When a robot's arm overruns its working range, a metal lug on the neighbouring link runs into a steel post on the arm. I need the soft part that is met first.

The post is 26 mm in diameter and stands 25 mm out of a flat face. A screw holds a 30 mm washer on its end. The lug comes from the side and reaches from 4 or 5 mm above the face to well past the washer. Within the working range no metal comes closer than 33 mm to the post's axis, and the soft part must not be touched there. The post takes the full blow, so this part only has to cushion the start of it. Expect gear oil, disinfectant and 5 to 45 °C. Four per robot, 4,000 a year.

Oil rules out natural rubber, so I use NBR. The shape is a plain prism, cut from 25 mm slab, so it needs no mould.

It is a rounded pentagon with a 24 mm hole, which stretches over the 26 mm post. There the rubber is 11 mm thick over the middle of each flat and nearly 15 mm at the corners, and the lug has to squeeze most of that before it meets steel. The corners then reach just under 28 mm from the axis, inside the 33 mm that stays free in normal work.

The thickness equals the height of the post, so the rubber covers all of its side. The washer clamps on steel alone, where the screw stays tight.

A 30 mm washer stands 2 mm outside the post, so the lug strikes it first, and the blow goes into the washer and its screw instead of the post. No buffer can cure that, so I ask the post's designer for a 20 mm washer, a standard M10 size, whose rim lies 3 mm inside the post's. It doesn't reach the rubber, which is why the hole is 2 mm smaller than the post: the buffer grips by itself. A torn one is pulled off over the small washer and a new one pushed on, without touching the screw.

CAD program (FreeCAD, mm):

```python
"""Buffer."""

import math
import FreeCAD as App
import Part
from FreeCAD import Vector

UP = Vector(0, 0, 1)


def evenly(count, start=0.0):
    return tuple(start + 360 * k / count for k in range(count))


def polar(radius, angle):
    return radius * math.cos(math.radians(angle)), radius * math.sin(math.radians(angle))


BUFFER_RADIUS, BUFFER_THICK, BUFFER_BUSH = 29, 25, 26
BUFFER_GRIP = 2  # the hole is this much smaller than the post, so that the buffer holds itself on


def make_buffer():
    points = [Vector(*polar(BUFFER_RADIUS, a), 0) for a in evenly(5, 90)]
    outline = Part.Face(Part.makePolygon(points + points[:1]))
    body = outline.extrude(UP * BUFFER_THICK)
    corners = [e for e in body.Edges if abs(e.CenterOfMass.z - BUFFER_THICK / 2) < 0.01]
    body = body.makeFillet(8, corners)
    return body.cut(Part.makeCylinder((BUFFER_BUSH - BUFFER_GRIP) / 2, BUFFER_THICK))


result = make_buffer()
Part.show(result)
```
